Twenty-four M16 screws of grade 10.9, evenly spaced on a 286 mm circle, clamp a gear reducer to a robot's ductile iron arm. Each pulls with 90 kN through a 17.5 mm hole, and its head is 24 mm across. Design what goes between the heads and the iron, so that the heads don't sink in and lose their preload. The machined face is 332 mm across and runs inward to 217 mm. The reducer's threads begin 30 mm below it, and the screws are 60 mm long. The place is indoors and is sometimes wiped wet. 300 arms a year each need one set.

A head bears on only π/4 × (24² − 17.5²) = 212 mm², so 90 kN presses with 425 MPa. That is much for cast iron that must keep its preload for years. A steel layer 6 mm thick spreads the force at about 30° to a circle of 31 mm, and the iron then sees about 180 MPa.

One ring replaces 24 loose washers and can't be fitted incompletely. It is laser-cut from C45, which bears the heads better than mild steel, and zinc plated against damp.

The outside is 328 mm, 2 mm clear of the face's edge all round. The bore is 240 mm. This leaves at least 12 mm of steel on either side of the 17.5 mm holes, so every head lies fully on the ring. With 6 mm of ring and 30 of iron, a 60 mm screw still has 24 mm in the thread, one and a half diameters.

The model, in FreeCAD:

```python
"""Elbow ring."""

import math
import FreeCAD as App
import Part
from FreeCAD import Vector

CLEARANCE = {3: 3.4, 4: 4.5, 5: 5.5, 6: 6.6, 8: 9, 10: 11, 12: 13.5, 16: 17.5, 20: 22, 24: 25}  # ISO 273


def polar(r, angle):
    return r * math.cos(math.radians(angle)), r * math.sin(math.radians(angle))


def circle_of(count, d, start=0):
    return [polar(d / 2, start + 360 * k / count) for k in range(count)]


RING_T = 6
A3_BOLTS = circle_of(24, 286, 7.5)

holes = [(0, 0, 240)] + [(*p, CLEARANCE[16]) for p in A3_BOLTS]

piece = Part.makeCylinder(328 / 2, RING_T)
piece = piece.cut([Part.makeCylinder(d / 2, RING_T + 2, Vector(x, y, -1)) for x, y, d in holes])

result = piece
Part.show(result)
```
